A drone stands on two skids. Where each leg meets its skid, two pieces close round both tubes from opposite sides. This is one of them, and a single pattern must serve both sides.

- Skid: carbon tube, 14 mm outside, passing straight through.
- Leg: carbon tube, 18 mm outside, square to the skid in the same plane, its end 7 mm from the skid's axis.
- A 4 mm spring pin, 22 long, crosses the leg 19 mm above the skid's axis, square to the plane of the tubes.
- Load: 140 N on the skid in a hard landing. If one end lands first, all of it acts 265 mm from the leg.
- Both tubes have walls of 1 mm.
- The leg leans 29° sideways, and the ground lies 16 mm below the skid's axis.
- Wet grass, grit; 600 a year.

The one-ended landing governs: 140 x 0.265 = 37 N·m. As the leg leans, this acts as 37 x cos 29° = 32 N·m that tries to wrench the skid off square, and 37 x sin 29° = 18 N·m that tries to twist the clamp round the leg. The screws' squeeze and the pin resist the twist. Against the wrench the grip is long on both tubes, 52 mm from end to end along the skid and up to 30 mm above its axis on the leg, to spread the force on thin walls. The leg's groove is cut right through, so the skid is held only on either side of it, over 17 to 20 mm each. About 1 kN presses there, which over 17 x 14 mm is a light 4 MPa. The leg is pressed harder. It ends 7 mm from the skid's axis, so only 23 mm of it is held, and the wrench presses on each half of that with 32 / 0.0115 = 2.8 kN, which over 11.5 x 18 mm is 14 MPa. Whether a 1 mm wall stands this depends on how the tube is laid up, so one joint must first be loaded with the full 37 N·m. If the wall gives way, a plug glued into the leg's end and drilled for the pin will back it.

It is milled from 6061, the grooved face first. That face stops 0.3 mm short of the middle plane, so two halves leave a 0.6 mm gap and the screws squeeze the tubes, not each other. The flanges are 5.5 mm thick. Ridges follow the tubes at 11.5 mm from the middle, which leaves 2.5 mm over the leg and 4.5 over the skid.

To make one pattern serve both sides, three screw holes on one side are clear and their three mirror images are tapped M3. Turned round, each half takes the other's screws. The lower edge is 13 mm from the skid's axis along the leg, which at the leg's lean leaves 1.8 mm to the ground while the skid is straight. In a hard landing 70 N at each end bends the skid by about 4 mm, taking 100 GPa for the tube, so the edge then touches down. The flange bears that, but its edge will get scraped. The ridges' edges have 2 mm chamfers.

The model, in build123d:

```python
"""Tee half."""

from functools import cache
from build123d import *

LEG_D = 18
SKID_D = 14
CLEAR = {3: 3.4, 4: 4.5, 6: 6.6, 10: 10.5}
LEG_PIN = (4, 22)
TEE_PIN_AT = 19
TEE_HALF, TEE_TOP, TEE_BOTTOM, TEE_GAP, TEE_FLANGE, TEE_RIDGE, TEE_CHAMFER = 26, 30, -13, 0.3, 5.8, 11.5, 2
TEE_SCREWS = [(13.3, 25), (13.3, 10.5), (19, -9.8)]
UP = (0, 0, 1)
AFT = (0, 1, 0)
RIGHT = (1, 0, 0)
STANDING = (Align.CENTER, Align.CENTER, Align.MIN)
CUT = Mode.SUBTRACT


def level(points, z):
    return [(x, y, z) for x, y in points]


def both_sides(*points):
    """A right half outline, completed by its mirror image."""
    return [*points, *((-p[0], *p[1:]) for p in reversed(points) if p[0])]


def profile(*points, mode=Mode.ADD):
    """In a sketch: a polygon; a third number rounds that corner."""
    with BuildSketch(mode=Mode.PRIVATE) as shape:
        Polygon(*(p[:2] for p in points), align=None)
        for x, y, radius in (p for p in points if len(p) > 2):
            fillet(shape.vertices().sort_by_distance((x, y, 0))[0], radius)
    add(shape.sketch, mode=mode)


def bore(points, way, d, depth, mode=CUT):
    with Locations(*(Plane(p, z_dir=way) for p in points)):
        Cylinder(d / 2, depth, align=STANDING, mode=mode)


@cache
def make_tee_half():
    """x along the skid, y up the leg. Each half is drilled on one side and tapped on the other."""
    leg, skid = LEG_D / 2 + 1, SKID_D / 2 - 0.3
    with BuildPart() as tee:
        with BuildSketch(Plane.XY.offset(TEE_GAP)):
            profile(*both_sides((TEE_HALF, TEE_BOTTOM, 3), (TEE_HALF, skid + 1, 1), (17.3, 15, 5), (17.3, TEE_TOP, 3)))
        extrude(amount=TEE_FLANGE - TEE_GAP)
        with BuildSketch(Plane.XY.offset(TEE_FLANGE)):
            profile(*both_sides((TEE_HALF, -skid), (TEE_HALF, skid), (leg, skid, 3.3), (leg, TEE_TOP)))
        extrude(amount=TEE_RIDGE - TEE_FLANGE)
        chamfer(tee.edges().group_by(Axis.Z)[-1], TEE_CHAMFER)
        bore([(-TEE_HALF, 0, 0)], RIGHT, SKID_D, 2 * TEE_HALF)
        bore([(0, TEE_BOTTOM, 0)], AFT, LEG_D, TEE_TOP - TEE_BOTTOM)
        bore(level(TEE_SCREWS, 0), UP, CLEAR[3], TEE_FLANGE)
        bore([(-x, y, 0) for x, y in TEE_SCREWS], UP, 3, TEE_FLANGE)
        bore([(0, TEE_PIN_AT, 0)], UP, LEG_PIN[0], TEE_RIDGE)
    return tee.part


result = make_tee_half()
```
